- Gives a 0.5 kg sumo robot its grip on a smooth, clean, painted ring.
- Datum: the hub's inner face, on the axis; z outward.
- Hub: aluminium, 23 mm across and 12 mm wide, with a groove 21.4 mm across from z = 1.5 to 6.5. In the groove, at z = 4, are five drilled holes, 3.5 mm across and 2.5 mm deep plus the drill's point, at 60° steps from an M3 set screw.
- That screw must go in and out with the tyre on.
- Axle height: 16 mm above the ring.
- Frame: at z = -1. Gauge wall: z = 13.
- Load: 2.3 N down and 3 N of push on each tyre; friction of 1.3 or more wanted.
- Two a year.

Friction of 1.3 asks for a soft, smooth rubber, so the tyre is silicone, cast round its hub in a simple two-part mould with one loose pin. Casting also fills the groove and the five holes, which hold the tyre by shape where adhesion would be poor.

The axle height sets the diameter, 32 mm, and leaves 4.5 mm of rubber over the hub. The tyre is as wide as the hub, 12 mm, and stays 1 mm from both the frame and the gauge wall. The shoulders are rounded to 2.5 mm, which leaves a flat tread of 7 mm.

A 3.4 mm hole through the tread, over the set screw, lets the M3 screw itself pass as well as its key. It takes nearly half the flat tread's width, but only at one spot of the turn. The loose pin forms this hole: it is 3.4 mm across, and its M3 end is screwed into the hub before casting, which keeps silicone out of the set screw's thread. The mould parts at z = 4, along the pin's middle, so that both halves come off it; then the pin is unscrewed.

Grip depends on the grade and on dust, so hardness is to be settled by pulling on a real ring.

The model, in OpenSCAD:

```openscad
// Tyre. Moulded round its hub.

$fn = 96;
eps = 0.01;

WHEEL_D = 32;
TYRE_W = 12;
SHOULDER_R = 2.5;
HUB_D = 23;
// keeps the tyre from sliding off
GROOVE_D = 21.4;
GROOVE_Z = 1.5;
GROOVE_W = 5;
// silicone fills these holes in the groove, and carries the torque
PEG_D = 3.5;
PEG_DEPTH = 2.5;
PEG_PITCH = 60;
PEG_POINT = 0.3 * PEG_D;
PEG_ANGLES = [PEG_PITCH : PEG_PITCH : 360 - PEG_PITCH]; // from the set screw
SET_SCREW_Z = GROOVE_Z + GROOVE_W / 2;
KEY_HOLE_D = 3.4; // through the tread

module rearward(x, y, z) {
    translate([x, y, z]) rotate([-90, 0, 0]) children();
}

// What a drill takes out below z = 0, and the silicone fills.
module peg() {
    rotate_extrude()
        polygon([
            [0, eps],
            [0, -PEG_DEPTH - PEG_POINT],
            [PEG_D / 2, -PEG_DEPTH],
            [PEG_D / 2, eps]
        ]);
}

// On the groove's floor, facing out.
module peg_places() {
    for (angle = PEG_ANGLES)
        rotate([0, 0, angle])
            rearward(0, GROOVE_D / 2, SET_SCREW_Z) children();
}

module tyre_profile() {
    difference() {
        offset(r = SHOULDER_R) offset(delta = -SHOULDER_R)
            translate([-WHEEL_D / 2, 0]) square([WHEEL_D, TYRE_W]);
        translate([-WHEEL_D / 2 - eps, -eps])
            square([WHEEL_D / 2 + HUB_D / 2 + eps, TYRE_W + 2 * eps]);
    }
    translate([GROOVE_D / 2, GROOVE_Z])
        square([(HUB_D - GROOVE_D) / 2 + eps, GROOVE_W]);
}

module tyre() {
    difference() {
        union() {
            rotate_extrude() tyre_profile();
            peg_places() peg();
        }
        rearward(0, WHEEL_D / 2, SET_SCREW_Z)
            translate([0, 0, -WHEEL_D / 4])
                cylinder(d = KEY_HOLE_D, h = WHEEL_D / 4 + eps);
    }
}

tyre();
```
